Above the feed reel of a root crop harvester two ribs take the tubers off the paddles. They need a cross member to hang from, which also ties the trough's side walls together.

x runs rearward and z up from the floor under the track sprockets. The walls are 304 sheet, 1.5 mm, with inner faces 147 apart. The reel turns about x −709, z 182 and sweeps a radius of 116. Behind it, claws sweep 255 about x −348, z 311. Nothing may touch either. The ribs are 4 mm 304, stand forward from the member at 2 and 66 mm to the far side of the middle, and hang down into the reel's sweep, the first in slits in the paddles, the second beside them.

A jammed tuber can push a rib with 100 N, 130 mm below the member's middle. Plant juice and soil. 50 a year.

The only free place is the wedge above the reel and ahead of the claws, so the member is a thin upright strip. With its rear face at x −621 and its edges at z 274 and 318, it clears the claws by 17.6 mm and the paddles by 8.6 mm.

The ribs twist it more than they bend it. 100 N at 130 mm is 13 N m, and the rib near the far wall sends almost all of that to one end. A strip 44 x 4 mm sees 13,000 / (44 x 4² / 3) = 55 MPa in shear. In the walls' 1.5 mm sheet it would be nearly 400, and the strip would stay twisted.

304 matches walls and ribs, so all of it is TIG welded and passivated together. The piece itself is a plain rectangle, 147 x 44 mm, laser cut and tumbled. Its length equals the gap between the walls, so it sets their distance while they are welded. It has no holes or slots; the ribs are simply welded to its front face.

The part in FreeCAD (millimetres):

```python
"""Stripper bar."""

import FreeCAD as App
import Part
from FreeCAD import Vector

HEAD_Y = 130
STRIPPER_T = 4
STRIPPER_Z = (274, 318)
BED_T = 1.5
GUIDE_SPACER = 55
GUIDE_Y = HEAD_Y - GUIDE_SPACER - BED_T


def make_stripper_bar():
    """Ties the trough's side walls above the reel, and carries the ribs.

    Drawn lying flat: X runs to the machine's far side, Y up, Z rearward. The origin is the middle of the front face's lower edge.
    """
    return Part.makeBox(2 * GUIDE_Y, STRIPPER_Z[1] - STRIPPER_Z[0], STRIPPER_T, Vector(-GUIDE_Y, 0, 0))


result = make_stripper_bar()
Part.show(result)
```
